An indoor robot backs up to its dock and charges through two bare contact faces on its rear. This part is one of those faces.

- It lies in a pocket in a plastic block 130 × 56 × 8 mm. The pocket may be up to 5.8 mm deep. The second contact lies parallel, 28 mm away centre to centre.
- Its face must stay about 1 mm below the block's, so that a flat metal object cannot bridge the two.
- Two 4.5 mm holes pass through block and skirt, 90 mm apart on the contact's long axis. The charging lead joins behind one of them.
- The dock's sprung pin may land up to 40 mm to either side of the middle and 4 mm above or below it.
- Current: 6 A at 29.2 V. One docking or more a day, indoors.
- Quantity: 100 a year.

The landing error sets the outline. A strip 110 × 14 mm with round ends keeps its full width for 96 mm, so a pin 40 mm off the middle and 4 mm high still lands on it.

Thickness follows from the pocket: 4.76 mm plate in 5.8 mm of depth leaves the face 1 mm down. For 6 A that section, 14 × 4.76 = 67 mm², is far more than needed.

The face must stay free of screw heads, or the pin would catch on them. Two M4 studs are therefore pressed in flush, 90 mm apart, and pass through the block. They hold the strip, and one takes the lead. Their 4 mm holes are drilled, since a pressed stud needs a rounder hole than the laser leaves in this thickness.

Brass conducts well and cuts cleanly. Nickel plating keeps the face from tarnishing between dockings.

CAD program (build123d, mm):

```python
"""Charging contact. Two studs are pressed in flush with its face."""

from build123d import *

UP = (0, 0, 1)
RIGHT = (1, 0, 0)
BACK = (0, 1, 0)
FROM_TOP = (Align.CENTER, Align.CENTER, Align.MAX)
PLATE = 4.76
CONTACT_STRIP = (110, 14)
CONTACT_SCREWS = 90


def at(x, y, z, way=UP, across=None):
    """A place whose own z points along way."""
    return Location(Plane((x, y, z), across or (RIGHT if abs(way[0]) < 0.9 else BACK), way))


def grid(dx, dy, z=0, way=UP):
    """Two or four places about the origin."""
    return [at(x, y, z, way) for x in sorted({-dx / 2, dx / 2}) for y in sorted({-dy / 2, dy / 2})]


def sunk(places, depth):
    return [place * Pos(0, 0, -depth) for place in places]


def drill(places, d, depth, above=0):
    with Locations(*sunk(places, -above)):
        Cylinder(d / 2, depth + above, align=FROM_TOP, mode=Mode.SUBTRACT)


with BuildPart() as part:
    with BuildSketch():
        SlotOverall(*CONTACT_STRIP)
    extrude(amount=PLATE)
    drill(grid(CONTACT_SCREWS, 0, PLATE), 4, PLATE)

result = part.part
```
